Table tennis balls, 40 across, are pushed up through the swing axis of a launcher. This hollow shaft carries the swinging head and lets them through.

All heights are from the underside of the lower bearing.
1. Two plastic bearings, 46.3 bore, lie at 0 to 9.5 and at 73.2 to 82.7.
2. A nylon hub, bored 46.15, surrounds the shaft from 82.7 to 122.5. Two opposed M3 × 10 screws enter at 90.7, their heads seated 31.4 from the axis. Nothing may project into the ball path.
3. Above the hub a hose cuff, 45.6 bore, slides over the shaft for about 12. A tie 2.5 wide must keep it from pulling off.
4. A knock on the head bends the shaft with 12 N m at the upper bearing.
5. It swings 25 degrees each way in grease, for years, without wearing the bearings.

Balls of 40 need a 42 bore, and the bearings want 46 outside, so this is a 46 × 42 tube of 6061-T6. Drawn tube already has both sizes, which leaves facing, grooving and tapping. It is anodised to give the bearings a hard surface.

The 2 mm wall is ample for bending: the section modulus is about 2,900 mm³, so 12 N m makes 4 MPa. It also lets the hub's screws engage three turns of M3 thread. Their ends lie 21.4 from the axis, 0.4 short of the bore.

The tube is 134.4 long. It starts 0.3 above the lower bearing's underside and ends 12.2 above the hub, as a spigot for the hose. A groove there, 3.2 wide and 44.6 across, takes the tie and leaves 1.3 of wall. Both ends are chamfered by 0.6 inside and out, so balls don't catch and the cuff slides on.

CAD program (build123d, mm):

```python
"""Sweep tube. It stands with its lower end on z = 0, which is 0.3 above the lower bearing's underside.

TUBE_Z, TUBE_GROOVE_Z and HUB_PIN_Z count from the floor under the head, 16.3 below that underside.
"""

import functools
import math
from build123d import *

BORE = 42
TUBE_D, TUBE_Z, TUBE_CHAMFER = 46, (16.6, 151), 0.6
TIE_GROOVE_D, TIE_GROOVE_W, TUBE_GROOVE_Z = 44.6, 3.2, 147.2  # a tie draws each cuff of the hose into a groove, behind a bead
HUB_PIN_Z = 107
Y = Vector(0, 1, 0)
CUT = Mode.SUBTRACT


def tan(angle):
    return math.tan(math.radians(angle))


def peg(d, at, way, length, draft=0):
    """A round boss or core pin, d across where it starts; it narrows by its draft."""
    plane = Plane(origin=at, z_dir=way)
    return Solid.make_cone(d / 2, d / 2 - length * tan(draft), length, plane) if draft else Solid.make_cylinder(d / 2, length, plane)


def outline(*corners):
    """A flat outline through (u, v) or (u, v, corner radius)."""
    if sum(a[0] * b[1] - b[0] * a[1] for a, b in zip(corners, corners[1:] + corners[:1])) < 0:
        corners = corners[::-1]
    face = Face(Wire.make_polygon([c[:2] for c in corners]))
    for c in corners:
        if len(c) > 2:
            face = face.fillet_2d(c[2], [min(face.vertices(), key=lambda v: math.dist((v.X, v.Y), c[:2]))])
    return face


def turned(*corners, angle=360):
    """An outline of (r, z) turned about z."""
    return Solid.revolve(Plane.XZ * outline(*corners), angle, Axis.Z)


def tie_groove(z):
    low, high = z - TIE_GROOVE_W / 2, z + TIE_GROOVE_W / 2
    return turned((TIE_GROOVE_D / 2, low), (TUBE_D, low), (TUBE_D, high), (TIE_GROOVE_D / 2, high))


@functools.cache
def make_sweep_tube():
    with BuildPart() as tube:
        with BuildSketch():
            Circle(TUBE_D / 2)
            Circle(BORE / 2, mode=CUT)
        extrude(amount=TUBE_Z[1] - TUBE_Z[0])
        chamfer(tube.edges().filter_by(GeomType.CIRCLE), TUBE_CHAMFER)
        add(tie_groove(TUBE_GROOVE_Z - TUBE_Z[0]), mode=CUT)
        add(peg(3, (0, -TUBE_D, HUB_PIN_Z - TUBE_Z[0]), Y, 2 * TUBE_D), mode=CUT)  # M3; the screws end 0.4 short of the bore
    return tube.part


result = make_sweep_tube()
```
